Behind the left shoulder of a laser cutter's moving bridge, a bracket carries a cable tray. It needs a cover. Datum: the cabinet's side face (x = 0, inward positive), the shoulder's rear face (y = 0, rear positive), the cabinet rim's top (z = 0).

- Bracket: shelf at z = 238.5, with M5 threads at x = 55 and 142, y = 100.4 and 180.4. It reaches from x = 2 to 169 and back to y = 200.4, and closes the inner side itself.
- The cable tray lies on top of the cover and shares the two front screws.
- With the bridge fully back, the rim steps up by 28 mm at y = 157.4. Keep 25 mm free there for fingers.
- Stay in front of y = 210, the cabinet's rear.
- Nothing may rub on the rim.
- 120 a year.

Since the bracket closes the inner side, the cover needs only a roof, an outer wall and a rear wall. These come from one blank of 1.52 mm DC01 with two folds, welded where roof and rear wall meet and powder coated. The rear wall reaches up to the roof's underside at z = 238.5. Only at the folded corner does it end at z = 237. At that height all along, it would leave a slit of 1.5 mm under the roof, as wide as the sheet is thick and too wide for a clean weld.

The finger gap shapes the lower rear corner. The outer wall's lower part stops at y = 132.4, which is 25 mm short of the rim's step. Behind that line everything below z = 84 is cut away, so the rear part passes 56 mm above the raised rim. The front part reaches down to 4 mm above the low rim and hides the bracket.

The roof lies flat on the shelf and is clamped under the cable tray at its front screws. Its four holes are 6.6 mm for M5, which lets the cover shift until its gap to the shoulder is even.

The part in FreeCAD (millimetres):

```python
"""Rear housing left, drawn in the machine's coordinates: the brief's datum lies at x = -500, y = 269.56, z = 522."""

import math

import FreeCAD as App
import Part
from FreeCAD import Vector

SHEET = 1.52
PLATE = 3.04
WIDE_CLEARANCE = {4: 5.5, 5: 6.6, 6: 7.6}  # in folded and welded sheet
Y_RANGE = (-430, 110)
LOW_RIM_Y = (-435, 535)
SEAM = 0.5
EAR_Y = (LOW_RIM_Y[0] - 2, LOW_RIM_Y[1] + 2)
FINGER_GAP = 25
BED_TOP = 435
RAIL_20 = {"top": 30}
RAIL_PAD_H = 61
Y_RAIL_Z = BED_TOP + RAIL_PAD_H
SADDLE_Z = Y_RAIL_Z + RAIL_20["top"]
BEAM_Y = (140, 248)
LIP = 17
UPRIGHT_Y = (BEAM_Y[0] - LIP, BEAM_Y[1] + LIP)
SHOULDER_Y = (55, UPRIGHT_Y[1] + PLATE + SHEET)
HOUSING_X, HOUSING_REAR, HOUSING_TOP, HOUSING_NOTCH = (331, 505), 475, 762, (EAR_Y[1] - Y_RANGE[1] - FINGER_GAP, 606)
UP = Vector(0, 0, 1)


def block(x, y, z):
    return Part.makeBox(x[1] - x[0], y[1] - y[0], z[1] - z[0], Vector(x[0], y[0], z[0]))


def folded(start, corner, end, t=SHEET):
    """Section of a folded sheet: the metal lies inside the right angle start, corner, end."""
    a = (start - corner).normalize()
    b = (end - corner).normalize()
    r = 2 * t
    k = r * (1 - math.sqrt(0.5))
    m = r - t * math.sqrt(0.5)
    edges = [
        Part.LineSegment(start, corner + a * r),
        Part.Arc(corner + a * r, corner + (a + b) * k, corner + b * r),
        Part.LineSegment(corner + b * r, end),
        Part.LineSegment(end, end + a * t),
        Part.LineSegment(end + a * t, corner + b * r + a * t),
        Part.Arc(corner + b * r + a * t, corner + (a + b) * m, corner + a * r + b * t),
        Part.LineSegment(corner + a * r + b * t, start + b * t),
        Part.LineSegment(start + b * t, start),
    ]
    return Part.Face(Part.Wire([e.toShape() for e in edges]))


X_TRAY_BOLTS = [Vector(x, y, HOUSING_TOP + SHEET) for x, y in ((358, 370), (445, 370))]
HOUSING_BOLTS = [Vector(x, 450, HOUSING_TOP) for x in (358, 445)]


def rear_housing():
    (inner, outer), front, (notch_y, notch_z), bend = HOUSING_X, SHOULDER_Y[1] + SEAM, HOUSING_NOTCH, 2 * SHEET
    side_and_roof = folded(
        Vector(outer, front, SADDLE_Z), Vector(outer, front, HOUSING_TOP), Vector(inner, front, HOUSING_TOP)
    ).extrude(Vector(0, HOUSING_REAR - bend - front, 0))
    side_and_rear = folded(
        Vector(outer, notch_y, notch_z), Vector(outer, HOUSING_REAR, notch_z), Vector(inner, HOUSING_REAR, notch_z)
    ).extrude(Vector(0, 0, HOUSING_TOP - bend - notch_z))
    roof = block((inner, outer - bend - SHEET), (front, HOUSING_REAR), (HOUSING_TOP - SHEET, HOUSING_TOP))
    rear = block((inner, outer - bend - SHEET), (HOUSING_REAR - SHEET, HOUSING_REAR), (notch_z, HOUSING_TOP))  # beside the folded corner the rear wall meets the roof, for the weld
    housing = side_and_roof.multiFuse([side_and_rear, roof, rear]).removeSplitter()
    housing = housing.cut(block((inner, outer), (notch_y, HOUSING_REAR), (SADDLE_Z, notch_z)))
    for p in X_TRAY_BOLTS + HOUSING_BOLTS:
        housing = housing.cut(Part.makeCylinder(WIDE_CLEARANCE[5] / 2, bend, p - UP * bend, UP))
    return housing.removeSplitter()


piece = rear_housing()

result = piece.mirror(Vector(0, 0, 0), Vector(1, 0, 0))
Part.show(result)
```
